A lift's servo motor stands shaft down on a deck and drives a ball screw by a toothed belt. This piece joins motor and deck and lets the belt be tensioned. Put the origin on the motor's axis at the deck's top, with y toward the ball screw, 60.8 mm away.

The motor is 60 mm square, with a 50 mm pilot 2.5 mm long, a 6.5 mm flange and four M5 screws, 12 mm long, on a 70 mm circle at 45 degrees. Its plugs, 13 mm wide, stand 6.5 mm out from the middle of its -y side, the lowest from 25 mm above the flange's underside. The deck has M5 threads at (36, 20), (36, -20) and (-8, -38). Three of the deck's own screws have their heads, 8.5 mm across and 5 mm high, on its top at (-32, 35.8), (34, 43.8) and (10, -55.2). The motor must move 2.5 mm each way along y, and its 32 mm pulley passes down through the piece. The belt pulls with up to 130 N. A 52 mm housing surrounds the ball screw, and a round cover, 121.9 mm in radius inside, is centred on (80, 19.8). Sixty are needed each year.

Everything happens in one plane, so a flat plate does it: 6 mm of 6061, milled, with the holes tapped in a jig. A 50 mm bore takes the motor's pilot and lets the pulley through.

The motor's screws go 5.5 mm into the plate, so at 6 mm they hold well and don't reach the deck. Three slots, 5.5 mm wide with 5 mm of travel along y, lie over the deck's threads. All are outside the motor's square, so their screws can be reached from above while the belt is tensioned. The motor's plugs come within 1.5 mm of the third screw's axis, in the way of a straight 4 mm key, so that screw takes a ball-ended one, leaned a few degrees. The third needs an ear at one side, with slanted flanks that keep it inside the cover.

The edge toward the ball screw is at 30 mm. Slid fully forward it still clears the housing by 2.3 mm, and its rounded corner clears the nearest deck screw's head by 1.6 mm. Clamped with about 4 kN each, the three screws hold 3 × 4,000 × 0.15 = 1,800 N by friction, far above the belt's pull. A leaning M3 thread takes a lock screw that bears on the deck.

CAD program (build123d, mm):

```python
"""Lift motor bracket."""

import math
from typing import NamedTuple
from build123d import *

LEAD_IN = 0.5
DOWEL_TRAVEL = 0.3  # each way, along a dowel's slot
PITCH = {3: 0.5, 4: 0.7, 5: 0.8, 6: 1, 8: 1.25}
CLEARANCE = {3: 3.4, 4: 4.5, 5: 5.5, 6: 6.6, 8: 9}
COUNTERBORE = {3: 6.5, 4: 8, 5: 10, 6: 11}
SUNK_HEAD = 2.24  # ISO 10642 head, in diameters
BRACKET_T, BRACKET_SLIDE, LOCK_LEAN = 6, 5, 10
LIFT_SLOTS, LIFT_LOCK = [(36, 20), (36, -20), (-8, -38)], (36, 0)


class Key(NamedTuple):
    """A DIN 6885 A parallel key, with the depths of its seat in the shaft and of its way in the hub."""
    width: float
    length: float
    seat: float
    way: float


SHORT_KEY = Key(5, 20, 3, 2.3)


class Servo(NamedTuple):
    side: float
    length: float
    flange_t: float
    pilot_d: float
    circle: float
    screw: int
    screws: int
    shaft_d: float
    shaft_l: float
    plugs: tuple  # direction and height of each plug
    key: Key = None


LIFT_SERVO = Servo(60, 108, 6.5, 50, 70, 5, 4, 14, 30, ((-90, 31), (-90, 62), (-90, 86)), SHORT_KEY)


class Holes(NamedTuple):
    """Like holes. Each place is a mouth, with its z pointing out of the metal."""
    kind: str
    size: float
    depth: float
    places: list
    through: bool = True
    sunk: float = 0

    @property
    def seats(self):
        """Where the screws' heads bear."""
        return [place * Pos(0, 0, -self.sunk) for place in self.places]


def tapped(size, depth, places, through=False):
    return Holes("tap", size, depth, places, through)


def polar(r, angle):
    return r * math.cos(math.radians(angle)), r * math.sin(math.radians(angle))


def ring_of(d, count, start=0, step=None):
    return [polar(d / 2, start + k * (step or 360 / count)) for k in range(count)]


def on_top(points, z):
    return [Pos(x, y, z) for x, y in points]


def slot_mouths(holes):
    return [slot((-DOWEL_TRAVEL, 0), (DOWEL_TRAVEL, 0), holes.size).moved(place) for place in holes.places]


FROM_MOUTH = (Align.CENTER, Align.CENTER, Align.MAX)


def drill(*sets):
    """Cuts sets of holes in the part that is being built."""
    for holes in sets:
        size, screw_passes = holes.size, holes.kind in ("counterbore", "countersink")
        if holes.kind == "slot":
            for mouth in slot_mouths(holes):
                extrude(mouth, -holes.depth, mode=Mode.SUBTRACT)
            continue
        with Locations(*holes.places):
            Cylinder((CLEARANCE[size] if screw_passes else size) / 2, holes.depth, align=FROM_MOUTH, mode=Mode.SUBTRACT)
            if holes.kind == "counterbore":
                Cylinder(COUNTERBORE[size] / 2, holes.sunk, align=FROM_MOUTH, mode=Mode.SUBTRACT)
            elif holes.kind == "countersink":
                Cone(size / 2, SUNK_HEAD * size / 2, (SUNK_HEAD - 1) * size / 2, align=FROM_MOUTH, mode=Mode.SUBTRACT)
            elif holes.kind == "tap" and not holes.through:
                Cylinder((size - PITCH[size]) / 2, holes.depth + 3 * PITCH[size], align=FROM_MOUTH, mode=Mode.SUBTRACT)
            elif holes.kind == "ream" and not holes.through:
                Cylinder(round(size - 0.2, 1) / 2, holes.depth + 1, align=FROM_MOUTH, mode=Mode.SUBTRACT)


def at_height(sketch, z):
    return sketch.moved(Pos(0, 0, z))


def pocket(sketch, low, high):
    extrude(at_height(sketch, low), high - low, dir=(0, 0, 1), mode=Mode.SUBTRACT)


def seat(d, depth, place):
    """A round seat with its lead-in."""
    with Locations(place):
        Cylinder(d / 2, depth, align=FROM_MOUTH, mode=Mode.SUBTRACT)
        Cone(d / 2, d / 2 + LEAD_IN, LEAD_IN, align=FROM_MOUTH, mode=Mode.SUBTRACT)


def slot(start, end, width):
    with BuildSketch() as sketch:
        SlotCenterPoint(((start[0] + end[0]) / 2, (start[1] + end[1]) / 2), end, width)
    return sketch.sketch


def motor_slot(at, width, angle):
    """A slot for a clamping screw, long enough for tensioning; angle: the way the motor moves."""
    half = polar(BRACKET_SLIDE / 2, angle)
    return slot((at[0] - half[0], at[1] - half[1]), (at[0] + half[0], at[1] + half[1]), width)


def bracket_holes(servo, lock):
    return {
        "motor": tapped(servo.screw, BRACKET_T, on_top(ring_of(servo.circle, servo.screws, 45), BRACKET_T), through=True),
        "lock": tapped(3, BRACKET_T + 1, [lock * Pos(0, 0, BRACKET_T + 0.5)], through=True),
    }


LIFT_LOCK_PLACE = Pos(*LIFT_LOCK) * Rot(-LOCK_LEAN, 0, 0)
LIFT_BRACKET_HOLES = bracket_holes(LIFT_SERVO, LIFT_LOCK_PLACE)


def lift_bracket_outline():
    with BuildSketch() as sketch:
        Polygon((43, -30), (43, 30), (-30, 30), (-30, -30), (-14, -47), (2, -47), (19, -30), align=None)
        fillet(sketch.vertices(), 5)
    return sketch.sketch


def lift_bracket_slots():
    return [motor_slot(at, CLEARANCE[5], 90) for at in LIFT_SLOTS]


with BuildPart() as bracket:
    extrude(lift_bracket_outline(), BRACKET_T, dir=(0, 0, 1))
    seat(LIFT_SERVO.pilot_d, BRACKET_T, Pos(0, 0, BRACKET_T))
    for opening in lift_bracket_slots():
        pocket(opening, 0, BRACKET_T)
    drill(*LIFT_BRACKET_HOLES.values())

result = bracket.part
```
